Sheets up to 650 x 500 mm lie on this work surface while hot glue at 170 °C is laid on them, and air drawn from a chamber below must hold them flat. Take x from midway between the side walls and y from the front edge of the frame: the sheets are centred at x -15, y 342. Frame rails support the surface at y 1.5 to 41.5 and 818.5 to 858.5, side beams beyond x ±473.5, and ribs 10 mm wide at x -155 and 145. M5 threads wait at x ±436, y 21.5 and 838.5, and at x ±484, y 430. Side walls stand 1,004 mm apart. Jigs and work weigh up to 300 N, and the yearly need is 200.

Hot drips rule out a surface that softens. Phenolic laminate is a thermoset, comes flat in sheets, and is drilled and routed in one clamping. The board is 1,000 x 860 x 10 mm, with 2 mm to each wall.

Holes of 4 mm on a 20 mm grid, 38 by 29, make a field of 740 x 560 mm, so suction reaches past every edge of the largest sheet. The grid is centred with the work. Both ribs then fall between columns, 3 mm clear of the holes, and block none.

The widest free bay is 323.5 mm. If 300 N rests at its middle on a 300 mm strip weakened a fifth by holes, stress is about 6 MPa. With a modulus of 8 GPa the board sags about 1.3 mm between its supports, so heavy jigs should spread their load.

Six 5.5 mm holes take the screws.

The model, in CadQuery:

```python
"""Table."""

import cadquery as cq

CLEAR = {3: 3.4, 4: 4.5, 5: 5.5, 6: 6.6, 8: 9}  # ISO 273 clearance holes


def about(size, middle=0):
    """The span of that size about a middle."""
    return middle - size / 2, middle + size / 2


def grid(xs, ys):
    return [(x, y) for x in xs for y in ys]


SKIN = 1.5
CAB_D = 860
TABLE_W, TABLE_T, TABLE_HOLE_D, TABLE_PITCH, TABLE_COLUMNS, TABLE_ROWS, TABLE_FIELD = 1000, 10, 4, 20, 38, 29, (-15, 342)
TABLE_END_SCREW_X, TABLE_SIDE_SCREW_X = about(872), 484
TUBE = 40
INSET = SKIN + TUBE / 2  # from a skin's outside to the middle of the tube behind it
REAR_Y = CAB_D - INSET
TABLE_SCREW_HOLES = grid(TABLE_END_SCREW_X, (INSET, REAR_Y)) + grid(about(2 * TABLE_SIDE_SCREW_X), [CAB_D / 2])

result = (
    cq.Workplane("XY")
    .moveTo(0, CAB_D / 2)
    .rect(TABLE_W, CAB_D)
    .pushPoints(TABLE_SCREW_HOLES)
    .circle(CLEAR[5] / 2)
    .center(*TABLE_FIELD)
    .rarray(TABLE_PITCH, TABLE_PITCH, TABLE_COLUMNS, TABLE_ROWS)
    .circle(TABLE_HOLE_D / 2)
    .extrude(TABLE_T, clean=False)
)
```
